Two of these lock a round work table by pressing its rim onto the body. Radii are from the table's axis, heights from the body's flat face.

- Table rim: 62.5 mm radius, with a lip 8.5 mm high. Above it is a groove with its floor at 58.5 mm radius, or 58 above 11 mm height.
- T-nuts may stand at the rim with their undersides at 12 mm. They must pass when the table turns.
- An M6 screw with a 9 mm bearing face pulls down at 71 mm radius.
- At one place the body's flat ends 92 mm out on the screw's radial line, and its edge crosses that line at 47 degrees. At the other it ends 84.8 mm out, nearly square to the line.
- Force on the lip: 870 N each.
- Chips and cutting oil.
- 3,000 a year, two per product.

The clamp is a small lever: toe on the lip, heel on the body, screw between. The heel bears at 82 to 84 mm and the toe at about 61, so 870 N at the toe takes 870 × 22 / 12 = 1,600 N at the screw.

T-nuts limit the toe's height. It is 3 mm thick and tops out at 11.5 mm, 0.5 under them. With 20 mm width its bending is about 65 MPa, so C45 is ample. The toe reaches in to 59.5 mm and stops short of the groove's floor. Behind it the face stands back to 63 mm, clear of the rim.

Everything between is relieved 1 mm underneath, so that only heel and toe touch. The outer corners have 2 mm radii, which keeps them on the body's flat. The screw hole is 6.6 mm.

Each is milled from flat bar with its underside up, turned over and faced, then zinc plated.

The part in build123d (millimetres):

```python
"""Clamp."""

from build123d import *

LIP = 8.5
CLAMP_W = 20
CLAMP_H = LIP + 3
CLAMP_OUT = 84
CLAMP_R = 2
TOE_R, CLAMP_FACE_R, CLAMP_BOLT_R, CLAMP_HOLE, HEEL, RELIEF = 59.5, 63, 71, 6.6, 2, 1
UP = (Align.CENTER, Align.CENTER, Align.MIN)

with BuildPart() as clamp:
    with BuildSketch() as plan:
        Rectangle(CLAMP_OUT, CLAMP_W, align=(Align.MIN, Align.CENTER))
        fillet(plan.vertices().group_by(Axis.X)[-1], CLAMP_R)
        Circle(TOE_R, mode=Mode.SUBTRACT)
    extrude(amount=CLAMP_H)
    Cylinder(CLAMP_FACE_R, LIP, align=UP, mode=Mode.SUBTRACT)
    Box(2 * (CLAMP_OUT - HEEL), CLAMP_W, RELIEF, align=UP, mode=Mode.SUBTRACT)  # it bears on heel and toe only
    with Locations((CLAMP_BOLT_R, 0)):
        Hole(CLAMP_HOLE / 2, 2 * CLAMP_H)

result = clamp.part
```
